A rotary vane drive has one fixed wall between its two air ports. Design the core of that wall; a soft seal is moulded round its edges later.

- Datum: the chamber's axis and mid-length, y toward the wall.
- Chamber: 76 mm bore, 28.5 mm long, corners R4. The vane's hub, 32 mm across, turns below the wall. The seal needs 2 mm to bore, ends and hub.
- Two steel pins, 4 mm, run the full length at (±6.7, 30) and are held in both end walls.
- Air at 8 bar pushes from either side in turn, about 500 N in all, at up to 60 °C.
- The vane needs its swing: stay within 11° of the middle at radius 19, and within 24° at radius 30.
- 3 mm air inlets open through the bore 20° to each side and must stay clear.
- 1,500 a year.

The seal has to be moulded on, so a moulded core in PA6-GF30 is the natural partner: it is stiff, and it makes the thin walls in one shot.

The sealing wall is a blade 4.4 mm thick, from radius 18 to 36, which leaves the seal its 2 mm at hub and bore. The pins stand beside it, so each gets a round post of 7.6 mm, 28.3 mm long, with 0.1 mm to each end wall. A rib 2.6 mm thick ties the posts to the blade, and a middle web 3 mm thick joins everything. A solid block would fill the same room but sink as it cools.

The parting lies at mid-length, and all walls taper 0.6° both ways from it. Tapered holes would let the pins rock, so they are reamed through at 4.05 mm. The posts end below radius 35, clear of the air inlets. Near the hub the web narrows to 3.2 mm a side, where the vane comes closest.

The model, in build123d:

```python
"""Divider."""

from math import radians, tan
from build123d import *

CHAMBER_X = (21, 49.5)
DOWEL_D = 4
CHAMBER_D, CHAMBER_CORNER, HUB_D = 76, 4, 32  # the seals' corners have this radius too, which leads them into the bore
DIVIDER_PINS = [(-6.7, 30), (6.7, 30)]
SEAL_HEIGHT = 2  # the seal's room at bore, ends and hub
HALF_CHAMBER = (CHAMBER_X[1] - CHAMBER_X[0]) / 2
HALF_CORE = HALF_CHAMBER - SEAL_HEIGHT
BLADE, BLADE_R, WEB, DRAFT = 4.4, CHAMBER_D / 2 - SEAL_HEIGHT, 3, 0.6
BLADE_CORNER = CHAMBER_CORNER - SEAL_HEIGHT
DIVIDER_WEB = [(3.2, 18.6), (9.8, 28.5), (9.8, 31.5), (6, 35.2), (-6, 35.2), (-9.8, 31.5), (-9.8, 28.5), (-3.2, 18.6)]
POST_D, POST_BORE, POST_TIE, POST_CLEAR = 7.6, DOWEL_D + 0.05, 2.6, 0.1
UP = (Align.CENTER, Align.CENTER, Align.MIN)


def drafted(outline, half):
    """A moulded wall that tapers both ways from the parting at z = 0."""
    with BuildPart() as wall:
        with BuildSketch():
            Polygon(*outline, align=None)
        extrude(amount=half, dir=(0, 0, 1), taper=DRAFT)
        mirror(about=Plane.XY)
    return wall.part


def drafted_round(d, half, sign=1):
    with BuildPart() as post:
        Cone(d / 2, d / 2 - sign * half * tan(radians(DRAFT)), half, align=UP)
        mirror(about=Plane.XY)
    return post.part


def strip(half_width, y0, y1):
    return [(-half_width, y0), (half_width, y0), (half_width, y1), (-half_width, y1)]


def divider_body():
    with BuildPart() as divider:
        add(drafted(strip(BLADE / 2, HUB_D / 2 + SEAL_HEIGHT, BLADE_R), HALF_CORE))
        fillet([divider.edges().group_by(Axis.Z)[end].sort_by(Axis.Y)[-1] for end in (0, -1)], BLADE_CORNER)
        add(drafted(DIVIDER_WEB, WEB / 2))
        reach, height = DIVIDER_PINS[1]
        add(drafted(strip(reach, height - POST_TIE / 2, height + POST_TIE / 2), HALF_CORE - 1))
        with Locations(*DIVIDER_PINS):
            add(drafted_round(POST_D, HALF_CHAMBER - POST_CLEAR))
    return divider.part


with BuildPart() as divider:
    add(divider_body())
    with Locations(*DIVIDER_PINS):
        Cylinder(POST_BORE / 2, 2 * HALF_CHAMBER, mode=Mode.SUBTRACT)

result = divider.part
```
